Design the edge over which a 4 mm tether and a returning submersible enter a drone's cage under water. The tether may not bend tighter than 25 mm across; it can pull with 250 N, straight down or to either side. Heights count from the ground, widths from the centre line. The edge is fixed to the front face of a flat rib, which offers metal between heights 7 and 26 along the bottom, and at the sides outward of 223 mm at height 122, closing in to 180 mm at height 180; a slot 15 mm wide runs up each side, its middle 248 mm out at height 108 and 209 mm out at height 180. Behind it a floor begins, with its top at 28 mm, which the edge must meet without a step; its 1.2 mm sheet reaches 7 mm forward of the rib's face, over the edge's back. The submersible is 340 mm wide and its tether leaves it at about 80 mm. Sea water; 20 a year.

A round tube gives the tether the same safe edge in every direction, so one 25 × 1.2 mm tube of aluminium 6061-T4 runs along the bottom and up both sides. Its diameter is the tether's smallest bend.

The bottom run's axis is at 15.5 mm, which puts its crown level with the floor at 28. Under the floor's front edge the tube has fallen to 26.7 mm, just below the sheet's underside at 26.8, so the sheet covers the notch behind the crown. The legs stand 208 mm off centre and leave 391 mm between them for the submersible. They end at 175 mm; just below that, between 147 mm and the slot at 169 mm, they lie against the rib's side and can be welded.

Both bends have a 75 mm radius, three diameters, and the T4 temper takes them more easily than T6. A tether turned through 90° loads the tube with 250 × √2 = 354 N. Even if the weld along the bottom carried nothing, that is 37 N m over a 416 mm span, or 72 MPa on 510 mm³, below T4's yield of about 110.

The model, in CadQuery:

```python
"""Threshold. One bent tube round the floor and both sides of the cage's mouth: the tether's fairlead.."""

import cadquery as cq

SLIP_Z = 28
THRESHOLD_D, THRESHOLD_WALL, THRESHOLD_R, THRESHOLD_Y, THRESHOLD_TOP = 25, 1.2, 75, 208, 175
THRESHOLD_Z = SLIP_Z - THRESHOLD_D / 2

path = (
    cq.Workplane("YZ")
    .moveTo(-THRESHOLD_Y, THRESHOLD_TOP)
    .lineTo(-THRESHOLD_Y, THRESHOLD_Z + THRESHOLD_R)
    .tangentArcPoint((THRESHOLD_R, -THRESHOLD_R))
    .lineTo(THRESHOLD_Y - THRESHOLD_R, THRESHOLD_Z)
    .tangentArcPoint((THRESHOLD_R, THRESHOLD_R))
    .lineTo(THRESHOLD_Y, THRESHOLD_TOP)
)

bow = (
    cq.Workplane("XY", origin=(0, -THRESHOLD_Y, THRESHOLD_TOP))
    .circle(THRESHOLD_D / 2)
    .circle(THRESHOLD_D / 2 - THRESHOLD_WALL)
    .sweep(path)
)

result = bow
```
